- Last gear of a small robot's drive: 210 rpm, 19 mN·m, 40 at a jam. A second one meshes with it at 20.7 mm and turns the other way. 400,000 a year in all.
- z 0 is the top of the lower bearing boss, on which the gear stands; mm.
- Shaft: 2 mm, ending at z 11.5, with two flats 1.4 apart from z 4.5 up. The gear must lift off by hand.
- Driven by a pinion of 12 teeth, module 0.5, profile shift +0.3, at 13.5 mm, teeth from z 5.7 to 9.4. Ratio 3.5.
- The wheel under that pinion, 21.7 across, passes beside the shaft from z 3.2 to 5.7.
- Upper bearing: bore 4.15 in the cover, z 9.3 to 11.5.
- Grease, no other care.

A ratio of 3.5 asks for 42 teeth. With a shift of −0.3 they fit the pinion at 13.5 mm, and two equal gears fit each other at 20.7 mm, so one mould serves both places.

At 40 mN·m a tooth carries 40 / 10.5 = 3.8 N. With a face of 2.5 mm, module 0.5 and a form factor of 0.3 that is 3.8 / (2.5 × 0.5 × 0.3), or roughly 10 MPa, which moulded acetal bears easily, and it slides well in grease.

The neighbouring wheel comes within 2.65 mm of the shaft's axis. The hub below the teeth is therefore only 4.4 to 4.6 mm across and clears it by about 0.35 mm. Above, a 4 mm stub runs in the cover and steadies the shaft's end.

The bore slips over the flats with 0.12 mm of play and drives over 6.5 mm of length; a press fit would keep the gearbox from opening. A recess thins the web to 1.4 mm, like the rim, so that the teeth shrink evenly. The gate sits on the stub's end, away from them.

The model, in CadQuery:

```python
"""Output gear. The output gear and the idler gear: each slips over its shaft's flats, so that the gearbox lifts off for a new belt.
The model's z 0 is the underside of the teeth, 6.5 above the top of the lower bearing boss. FIRST_Z, FLATS_Z, OUTPUT_Z and GEARBOX_TOP count from the robot's floor, 37 below the top of that boss."""

import math
import cadquery as cq

MODULE = 0.5
WHEEL = 42
SHIFT = 0.3
THINNING = 0.05
FACE = 2.5
HUB_D = 4.4
SHAFT_D = 2
RUN_D = 2.12
SHAFT_FLATS, FLATS_Z, STUB_D = 1.4, 41.5, 4
FIRST_Z = 37
OUTPUT_Z = 43.5
GEARBOX_TOP = 48.5


def rounds(z0, z1, d0, d1):
    """A tapered boss or hole on the axis, d0 across at z0 and d1 at z1."""
    return turned([(0, z0), (d0 / 2, z0), (d1 / 2, z1), (0, z1)])


def turned(points):
    """A body of revolution about z through (radius, z) points."""
    return cq.Workplane("XZ").polyline(points).close().revolve(360, (0, 0), (0, 1))


def polar(radius, degrees):
    return radius * math.cos(math.radians(degrees)), radius * math.sin(math.radians(degrees))


def involute(angle):
    return math.tan(angle) - angle


def half_tooth(module, teeth, shift, radius):
    """Half the angle that a 20 degree involute tooth fills at a radius."""
    pressure, pitch = math.radians(20), module * teeth / 2
    at_pitch = (module * (math.pi / 2 + 2 * shift * math.tan(pressure)) - THINNING) / (2 * pitch)
    return at_pitch + involute(pressure) - involute(math.acos(min(1, pitch * math.cos(pressure) / radius)))


def gear_outline(module, teeth, shift):
    """A spur gear with a tooth on +x."""
    pitch = module * teeth / 2
    root, tip = pitch + module * (shift - 1.25), pitch + module * (shift + 1)
    start = max(root, pitch * math.cos(math.radians(20)))
    middle = (start + tip) / 2

    def point(radius, side, tooth):
        return polar(radius, 360 * tooth / teeth + side * math.degrees(half_tooth(module, teeth, shift, radius)))

    outline = cq.Workplane("XY").moveTo(*point(root, 1, -1))
    for k in range(teeth):
        outline = outline.lineTo(*point(root, -1, k))
        if start > root:
            outline = outline.lineTo(*point(start, -1, k))
        outline = (
            outline.threePointArc(point(middle, -1, k), point(tip, -1, k))
            .lineTo(*point(tip, 1, k))
            .threePointArc(point(middle, 1, k), point(start, 1, k))
        )
        if start > root:
            outline = outline.lineTo(*point(root, 1, k))
    return outline.close()


def dish():
    """Thins a 42-tooth wheel to a web between rim and hub."""
    rim = MODULE * (WHEEL / 2 - SHIFT - 1.25) - 1.4
    return turned([(3.9, 0), (rim, 0), (rim - 0.2, 1.1), (4.1, 1.1)])


low, top = FIRST_Z - OUTPUT_Z, GEARBOX_TOP - OUTPUT_Z

stub = cq.Workplane("XY", origin=(0, 0, FACE)).circle(STUB_D / 2).extrude(top - FACE)
flats = (
    cq.Workplane("XY", origin=(0, 0, low))
    .rect(SHAFT_FLATS + RUN_D - SHAFT_D, 2 * RUN_D)
    .extrude(top - low)
)
shaft = cq.Workplane("XY", origin=(0, 0, low)).circle(RUN_D / 2).extrude(top - low).intersect(flats)

result = (
    gear_outline(MODULE, WHEEL, -SHIFT)
    .extrude(FACE)
    .cut(dish())
    .union(rounds(low, 0, HUB_D, HUB_D + 0.2))
    .union(stub)
    .faces(">Z")
    .edges()
    .chamfer(0.35)
    .cut(rounds(low, FLATS_Z + 0.5 - OUTPUT_Z, RUN_D + 0.15, RUN_D))
    .cut(rounds(low, low + 0.4, RUN_D + 0.8, RUN_D))
    .cut(shaft)
)
```
